A robot's lifting column stands on the 8 mm deck of a welded base and needs a firm seat there. The column ends in a foot plate, 310 mm square and 12 mm thick. Twelve M8 screws go down through it: three on each side, 140 mm from the centre and at −100, 0 and 100 mm along the side. Under the deck two box sections run along the base, each covering 100 to 160 mm from the column's centreline. The column brings 850 N m at rest and up to 1.75 kN m in a sudden stop, in any direction. The deck can't be reached from below once the base stands on the floor. 150 a year are needed, for a dry hall.

The seat must give twelve threads more depth than an 8 mm deck has, and pass the column's moment on to the box sections. A 320 mm square of 20 mm S235 does both. Its edges lie 160 mm from the centre, so it covers the full width of the box sections, and it reaches 5 mm past the foot plate all round.

An M8 × 25 screw passes the 12 mm foot plate and goes 13 mm into the seat. In the worst direction, diagonally, 1.75 kN m puts 1.75 × 10⁶ × 240 / (√2 × 157,600) = 1.9 kN on the most loaded screw, which is light work for an M8.

The plate is plasma-cut with 20 mm corners and tapped through in a jig. It is welded on the deck and powder coated with the base, with its threads plugged and its top masked: powder in the threads would block the screws, and a coat under the foot plate would creep and slacken them.

The part in FreeCAD (millimetres):

```python
"""Column seat."""

import FreeCAD as App
import Part
from FreeCAD import Vector

SEAT, SEAT_T = 320, 20
FOOT_PLATE_BOLTS = 140


def round_square(side, offset, z=0):
    """Places on all four sides of a square, side from its middle."""
    return [
        App.Rotation(Vector(0, 0, 1), turn).multVec(Vector(side, along, z))
        for turn in (0, 90, 180, 270)
        for along in offset
    ]


def column_bolts(z=0):
    return round_square(FOOT_PLATE_BOLTS, (-100, 0, 100), z)


seat = Part.makeBox(SEAT, SEAT, SEAT_T, Vector(-SEAT / 2, -SEAT / 2, 0))
corners = [e for e in seat.Edges if e.BoundBox.ZLength > SEAT_T / 2]
seat = seat.makeFillet(20, corners)
holes = [Part.makeCylinder(8 / 2, SEAT_T + 2, p) for p in column_bolts(-1)]
seat = seat.cut(holes)

result = seat
Part.show(result)
```
